This part carries one motor of a quadcopter and is the first thing to break, so depots must be able to pull it out and fit another. 12,000 a year, one shape for all four corners.

Datum: the aircraft's centre, x forward, y left, in mm, front left corner. Motor axis at (108.5, 112), with four M3 screws on a 19 circle, set at 45 degrees to a line that runs at 47 degrees to x. A small screw under the motor's shaft needs a key from below. The motor's bell is 34 across. Two plates clamp the root, and their edge crosses it 112 from the motor axis. M3 screws pass at (23.5, 24) and (47.5, 12.7), the second into a standoff. A third, at (15.25, 15.25), stays in place when the part is pulled outward. The other three roots fill the neighbouring quadrants. Two power leads 4.2 thick, 5.2 either side of the aircraft's centre line, rise past the rear roots about 50 behind the centre. A lead sleeve 10.4 wide is stuck on top.

Loads: 25.5 N of lift, and knocks of 200 N up or down at the motor.

The knock sets the section. The arm flares into the clamp, so it is weakest about 100 from the motor. There I make it 15 wide and 5.5 thick, so 200 x 100 / 75.6 = 265 MPa. FR4 glass-epoxy takes about 415 along its warp and springs back until it breaks, where aluminium would stay bent. It is routed from sheet with the warp along the arm. It flexes more than carbon would, which I accept.

The bending falls toward the motor, so the width tapers to 11, still enough for the sleeve. The root comes within 0.05 of both centre lines, and its inner corner is cut off. A slot 3.6 wide, open toward the centre, lets the arm slide off the screw that stays.

The motor pad is 22 wide. A 7 mm hole in it gives access to the shaft's screw. On one side a horn reaches 24 past the motor axis, beyond the bell, so a knock there meets laminate first. Everything is cut straight through, so the arm can be turned over for the other diagonal.

The model, in build123d:

```python
"""Arm. The front left arm. Turned over, it serves on the other diagonal."""

from math import cos, radians, sin, sqrt
from build123d import *

M3_CLEAR = 3.2
ARM_T = 5.5
MOTOR_X, MOTOR_Y, ARM_ANGLE = 108.5, 112, 47
STACK_PITCH = 30.5  # the 30.5 x 30.5 M3 pattern of flight stacks and transmitters
ARM_SCREW = (23.5, 24)
MID_POST = (47.5, 12.7)
WAIST_Y = 24.5
ROOT_EDGE = [(52.5, 15.5), (52.5, 8), (43, 8), (39, 4)]  # round the standoff, and a notch for the power leads
ARM_INNER = [(-17, 5.5), (-11, 11), (20.5, 11), (24.5, 6.5), (20, 0.5), (18, 0.3), (9, -11), (-11, -11), (-17, -5.5)]  # along and across the arm, from the motor
ARM_FLARE = (41.5, 23)
ROOT_SEAM, ROOT_CUT, ROOT_SLOT = 0.05, 16, 3.6  # the roots meet, and slide off the stack screws
SHAFT_RELIEF = 7
CLAMP_EDGE = [(16, WAIST_Y), (25.5, 34), *ROOT_EDGE]
FOOT_PCD = 19
ROTORS = [("front left", 1, 1, -55), ("front right", 1, -1, -18), ("rear right", -1, -1, -11), ("rear left", -1, 1, -8)]  # name, sides, blade angle


def rounded(points, radius):
    """A polygon with filleted corners; a point may bring its own radius."""
    with BuildSketch() as shape:
        with BuildLine():
            FilletPolyline(*[p[:2] for p in points], radius=[p[2] if len(p) > 2 else radius for p in points], close=True)
        make_face()
    return shape.sketch if shape.face().normal_at().Z > 0 else Sketch([-shape.face()])


def four(x, y):
    return [(sx * x, sy * y) for _, sx, sy, _ in ROTORS]


def on_arm(along, across):
    a = radians(ARM_ANGLE)
    return MOTOR_X + along * cos(a) - across * sin(a), MOTOR_Y + along * sin(a) + across * cos(a)


STACK_HOLES = four(STACK_PITCH / 2, STACK_PITCH / 2)
FOOT_SCREWS = four(FOOT_PCD / sqrt(8), FOOT_PCD / sqrt(8))

root = [(ROOT_EDGE[-1][0], ROOT_SEAM, 0.5), (ROOT_CUT, ROOT_SEAM, 0.5), (ROOT_SEAM, ROOT_CUT, 0.5), (ROOT_SEAM, WAIST_Y, 0.3), (*CLAMP_EDGE[0], 3)]
blade = [(*on_arm(*p), 4 if p[0] < 0 else 0.8) for p in ARM_INNER]
with BuildPart() as arm:
    with BuildSketch():
        add(rounded([*root, *blade, (*on_arm(-100, -7.3), 40), (*ARM_FLARE, 5), *ROOT_EDGE], 3))
        SlotCenterPoint((0, 0), STACK_HOLES[0], ROOT_SLOT, mode=Mode.SUBTRACT)
    extrude(amount=ARM_T)
    with Locations(ARM_SCREW, MID_POST, *[on_arm(*p) for p in FOOT_SCREWS]):
        Hole(M3_CLEAR / 2)
    with Locations((MOTOR_X, MOTOR_Y)):
        Hole(SHAFT_RELIEF / 2)

result = arm.part
```
